Design the rod and piston for a small hydraulic cylinder on an underwater vehicle, 32 a year. It works at 175 bar, and its valves let go at 210 bar. Sea water wets the rod.

With the cylinder shut, z = 0 is the floor of the 25 mm bore. Oil ports open at z = 0–8 and 116–124. The gland's inner face is at z = 124; its seals take a 14 mm rod. Stroke is 95 mm.

The piston carries a seal of 25 × 17.5 × 3.2 mm and a guide ring 4 mm wide and 1.55 mm thick. Neither may cross a port.

A bronze eye screws on outside. Its face is at z = 155, with an M12 × 1 thread in a hole 22 mm deep. The pins at both ends are 310 mm apart at full stroke.

Sea water and a sliding seal call for stainless 316, with rod and piston turned as one piece, so that no joint can leak or loosen.

A 14 mm stop, 8 mm long, holds the piston's seal off the rear port. At the other end a 19 mm collar reaches z = 29 and meets the gland after 95 mm, while the piston's land is still 1 mm short of the front port.

The stud is 17 mm long, the last 14 mm of it threaded M12 × 1, plus a 5 mm point. The point bottoms in the eye's 22 mm hole, so tightening loads the thread and spares the neck behind it. That neck is round, 10.5 mm at its least. At 210 bar the pull is 7.1 kN, or 82 MPa.

As a strut over 310 mm, the 14 mm rod buckles at about 25 kN, against a push of 10.3 kN. That is Johnson's formula with a yield of 205 MPa; Euler's would give 37 kN, but at 243 MPa the steel has yielded before.

An 8 mm hexagon socket in the piston holds the rod while the eye goes on.

The model, in CadQuery:

```python
"""Piston rod. Here z = 0 is the axis of the pin at the cylinder's foot, 22 mm below the bore's floor."""

import math
import cadquery as cq

LEAD_IN = 0.5
BORE = 25
SHUT = 215
STROKE = 95
EYE_SHANK = 38
ROD, ROD_THREAD = 14, 12
BORE_FLOOR = 22
BARREL_END = 170
GLAND = 24
ROD_STUD, ROD_POINT, ROD_NECK = 17, 5, 1.5  # the neck is so much under the thread, and has that radius
PISTON_STOP = 8
PISTON_SEAL = 10.2
PISTON_GUIDE = 14.6
PISTON_END = 20
SEAL_WIDTH = 3.2
SEAL_DEPTH = 7.5
GUIDE_WIDTH = 4
GUIDE_DEPTH = 3.1

ROD_END, PISTON_KEY = SHUT - EYE_SHANK, 8


def rod_neck(shoulder):
    """The round relief behind the thread: radius and height of its centre, and its own radius."""
    return (ROD_THREAD + ROD_NECK) / 2, shoulder + ROD_NECK, ROD_NECK


def piston_rod(floor, collar, shoulder):
    """Lying on the floor of its bore. A stop at each end keeps the seal clear of the ports; a key in the socket holds it while its eye goes on with thread lock.
    The eye is tightened onto the rod's point, so that the round neck bears no preload."""
    rod, stud, land = ROD / 2, ROD_THREAD / 2, (BORE - 0.4) / 2
    seal, guide = PISTON_SEAL + SEAL_WIDTH, PISTON_GUIDE + GUIDE_WIDTH
    seal_floor, guide_floor = (BORE - SEAL_DEPTH) / 2, (BORE - GUIDE_DEPTH) / 2
    stop, point = (ROD + 5) / 2, stud - 1
    stud_end = shoulder + ROD_STUD
    tip = stud_end + ROD_POINT

    profile = [
        (0, floor),
        (rod - LEAD_IN, floor),
        (rod, floor + LEAD_IN),
        (rod, floor + PISTON_STOP),
        (land - LEAD_IN, floor + PISTON_STOP),
        (land, floor + PISTON_STOP + LEAD_IN),
        (land, floor + PISTON_SEAL),
        (seal_floor, floor + PISTON_SEAL),
        (seal_floor, floor + seal),
        (land, floor + seal),
        (land, floor + PISTON_GUIDE),
        (guide_floor, floor + PISTON_GUIDE),
        (guide_floor, floor + guide),
        (land, floor + guide),
        (land, floor + PISTON_END),
        (stop, floor + PISTON_END),
        (stop, floor + collar - LEAD_IN),
        (stop - LEAD_IN, floor + collar),
        (rod, floor + collar),
        (rod, shoulder - 2),
        (stud, shoulder),
        (stud, stud_end),
        (point, stud_end),
        (point, tip - LEAD_IN),
        (point - LEAD_IN, tip),
        (0, tip),
    ]
    body = cq.Workplane("XZ").polyline(profile).close().revolve(360, (0, 0, 0), (0, 1, 0))

    ring, height, radius = rod_neck(shoulder)
    neck = cq.Workplane("XZ").moveTo(ring, height).circle(radius).revolve(360, (0, 0, 0), (0, 1, 0))

    base = cq.Workplane("XY", origin=(0, 0, floor))
    drilled = base.circle((PISTON_KEY + 0.2) / 2).extrude(9)
    socket = base.polygon(6, 2 * PISTON_KEY / math.sqrt(3)).extrude(6)
    return body.cut(neck).cut(drilled).cut(socket)


result = piston_rod(BORE_FLOOR, BARREL_END - GLAND - BORE_FLOOR - STROKE, ROD_END)
```
